This part carries 600 A for six minutes out of a lithium cell, through a 13.7 mm hole in the lid, and electrolyte wets it at the potential of the graphite electrode; a million are needed a year. With heights from the lid's seat, it squeezes a rubber ring of 12 mm bore from 1.5 to 1.2 mm, rests at 1.2 mm on a plastic collar that starts 17.6 mm across, ends in the 12.1 mm hole of a 2 mm copper plate whose lower face is at -5 mm, and at 3.4 mm takes an aluminium head 16 mm across. The collar is moulded round it inside a metal ring of 21.2 mm bore, whose lip begins at 3.6 mm, and it must not turn there; it takes 300 N down and 240 N up.

Copper is needed here, because aluminium would alloy with lithium at this electrode's potential. The post is cold-headed from wire, which suits a stem with one flange.

The 12 mm stem has 113 mm², so 600 A is 5.3 A/mm². It ends at -5.3 mm: only its 0.3 mm chamfer stands out of the connector, so the weld can use the plate's full 2 mm.

The flange is 19.6 mm across and 1.6 mm thick. It covers the rubber and rests on the collar outside it, with 0.8 mm of plastic left to the ring. Six flats, 17.8 mm across, key it against turning. They leave 29 mm² of bearing, about 10 MPa at 300 N.

Above the flange a round neck of 16 mm rises 0.6 mm to the joint with the aluminium head. That is a friction weld, and being round, the neck can be turned clean of flash afterwards.

CAD program (FreeCAD, mm):

```python
"""Negative post. The copper stem and whole flange, which the electrolyte wets."""

import math

import FreeCAD as App
import Part
from FreeCAD import Vector

LID_T = 2.5
SEAT = 0.5
FACE_D, EDGE = 16, 0.3
STEM_D, FLANGE_D, FLANGE_Z, BOND_Z = 12, 19.6, 2.8, 3.4
GLAND = 1.2
FLANGE_FLATS = 17.8
PLATE_T = 1
LINK_T = 2
LINK_Z = SEAT - LID_T - PLATE_T - LINK_T
POST_FOOT = [(0, LINK_Z - EDGE), (STEM_D / 2 - EDGE, LINK_Z - EDGE), (STEM_D / 2, LINK_Z), (STEM_D / 2, GLAND), (FLANGE_D / 2, GLAND)]
POST_HEAD = [(FLANGE_D / 2, FLANGE_Z), (FACE_D / 2, FLANGE_Z), (FACE_D / 2, BOND_Z), (0, BOND_Z)]

# The profile lies in the YZ plane, so the seam falls on a flat of the flange
points = [Vector(0, r, z) for r, z in POST_FOOT + POST_HEAD]
profile = Part.Face(Part.makePolygon(points + points[:1]))
post = profile.revolve(Vector(0, 0, 0), Vector(0, 0, 1), 360)

corner_r = FLANGE_FLATS / 2 / math.cos(math.pi / 6)
corners = [Vector(corner_r * math.cos(i * math.pi / 3), corner_r * math.sin(i * math.pi / 3), -FLANGE_D / 2)
           for i in range(6)]
hexagon = Part.Face(Part.makePolygon(corners + corners[:1]))
post = post.common(hexagon.extrude(Vector(0, 0, FLANGE_D)))

result = post
Part.show(result)
```
